Stub axle for a belt-driven front wheel of a 54 kg carrier. Positions in mm from the inner bearing's inboard face, outward positive.

- Two 6004 bearings (20 bore, 12 wide) at 0–12 and 60–72, with a sleeve between their inner rings.
- Belt pulley, bore 16, from −33 to 0, with a 5 × 5 × 25 key. An M6 end screw and washer must pull it against the bearing.
- Shaft seal for 25 mm, at 77–84.
- Wheel hub, bore 18, from 153 to 187, with a 6 × 6 × 25 key. Its 38 mm inner face needs a stop to be clamped to, by an M8 screw in the axle's end. The screw's cap reaches back to 182.
- Loads: 265 N upward at 95, with 265 N sideways at the ground, 108 below the axis; 23 N m of torque; the belt's pull at −20, which is 670 N at that torque and some 1000 N with its pretension.

Wet dirt outside the seal. 400 a year.

The belt's end governs. Where the pulley seat meets the inner journal, the belt bends it with 1000 N × 20.5 mm = 20.5 N m, or 51 MPa on 16 mm; with the torque's 29 MPa of shear that makes 71 MPa. The sideways push comes next. At the outer bearing it adds to the wheel load: 265 N × (108 + 29) mm = 36 N m, or 46 MPa on 20 mm, and 53 MPa with the torque. C45 takes a threefold shock on either with room to spare, and it turns and grinds well.

Everything is stepped from one bar. A 25 mm collar from 72 to 86 is both the outer bearing's stop and the seal's track. Turned and soft, it would be grooved by wet dirt under the lip, so the track is induction-hardened to 55 HRC, at least 0.5 mm deep when finished, and then plunge-ground to Ra 0.2–0.8 µm, which leaves no lead to pump past the lip. C45 takes that hardness. The two journals are ground to k6 after the hardening, which can warp the shaft; between them the shaft drops to 19.6 mm, which saves grinding and pressing there.

Beyond the seal a 22 mm neck leads to a 38 mm flange, 5 mm thick, whose face at 153 takes the hub. The wheel's tilt goes into that face, not into the 18 mm seat.

Both ends stop 0.5 mm short, at −32.5 and 181.5, so the screws clamp pulley and hub and not the shaft. The round-ended keyways are milled 3 and 3.5 mm deep.

The model, in CadQuery:

```python
"""Front axle. Z points outward from the carrier's middle; the inner bearing's inboard face, the brief's zero, is at z = 153."""

import math
import cadquery as cq

tyre_out = 306
hub_d = 38
axle_in = 120.5
plate_in = 150
bearing_w = 12
bearing_span = 60
housing_shoulder = 3
seal_d = 25  # the seal's track: induction-hardened to 55 HRC, then plunge-ground to Ra 0.2-0.8
collar_l, axle_neck, neck_taper, axle_relief, axle_flange_t, axle_out = 14, 22, 4, 19.6, 5, 334.5
journal_d = 20.01
pulley_seat, wheel_seat, seat_play, lead_in = 16, 18, 0.03, 0.5
keyways = {5: (3, 2.3), 6: (3.5, 2.8)}  # DIN 6885: width, then depth in the shaft and in the hub
wheel_key, front_key = (6, 25, 320.5), (5, 25, 136)  # width, length, middle
PITCH = {3: 0.5, 4: 0.7, 5: 0.8, 6: 1, 8: 1.25, 10: 1.5}
CORE = {3: 2.5, 4: 3.3, 5: 4.2, 6: 5, 8: 6.8, 10: 8.5}

bearing_in = plate_in + housing_shoulder
collar_in = bearing_in + bearing_span + bearing_w


def tapped(body, size, mouth, end):
    """Blind threads from mouth to end, drilled three pitches deeper."""
    depth = end - mouth
    drilled = depth + math.copysign(3 * PITCH[size], depth)
    start = cq.Workplane("XY", origin=(0, 0, mouth))
    return body.cut(start.circle(size / 2).extrude(depth)).cut(start.circle(CORE[size] / 2).extrude(drilled))


def shaft_profile(steps):
    """A half section from (diameter, start, end, chamfer at the start, chamfer at the end) for each step."""
    profile = [(0, steps[0][1])]
    for d, z0, z1, first, last in steps:
        profile += [(d / 2 - first, z0), (d / 2, z0 + first)] if first else [(d / 2, z0)]
        profile += [(d / 2, z1 - last), (d / 2 - last, z1)] if last else [(d / 2, z1)]
    return profile + [(0, steps[-1][2])]


axle_threads = {"in": (6, 18), "out": (8, 20)}


def axle_profile():
    """Pulley seat, two 20 k6 journals, the collar under the seal, neck, the flange that the hub is clamped to, and wheel seat."""
    seat_end, relief, journal = bearing_in + 0.5, bearing_in + bearing_w + 1, collar_in - bearing_w - 2
    collar_end, flange = collar_in + collar_l, tyre_out - axle_flange_t
    inner = shaft_profile([(pulley_seat - seat_play, axle_in, seat_end, lead_in, 0), (journal_d, seat_end, relief, lead_in, 0.15),
                           (axle_relief, relief, journal, 0, 0), (journal_d, journal, collar_in, 0.15, 0), (seal_d, collar_in, collar_end, 1, 0)])
    neck = [(axle_neck / 2, collar_end + neck_taper), (axle_neck / 2, flange - neck_taper), (seal_d / 2, flange)]
    outer = shaft_profile([(hub_d, flange, tyre_out, lead_in, lead_in), (wheel_seat - seat_play, tyre_out, axle_out, 0, lead_in)])
    return inner[:-1] + neck + outer[1:]


shaft = cq.Workplane("XZ").polyline(axle_profile()).close().revolve(360, (0, 0), (0, 1))

for d, (width, length, middle) in ((pulley_seat, front_key), (wheel_seat, wheel_key)):
    floor = d / 2 - keyways[width][0]
    shaft = shaft.cut(cq.Workplane("YZ", origin=(floor, 0, middle)).slot2D(length, width, 90).extrude(width))

shaft = tapped(shaft, axle_threads["in"][0], axle_in, axle_in + axle_threads["in"][1])
shaft = tapped(shaft, axle_threads["out"][0], axle_out, axle_out - axle_threads["out"][1])

result = shaft
```
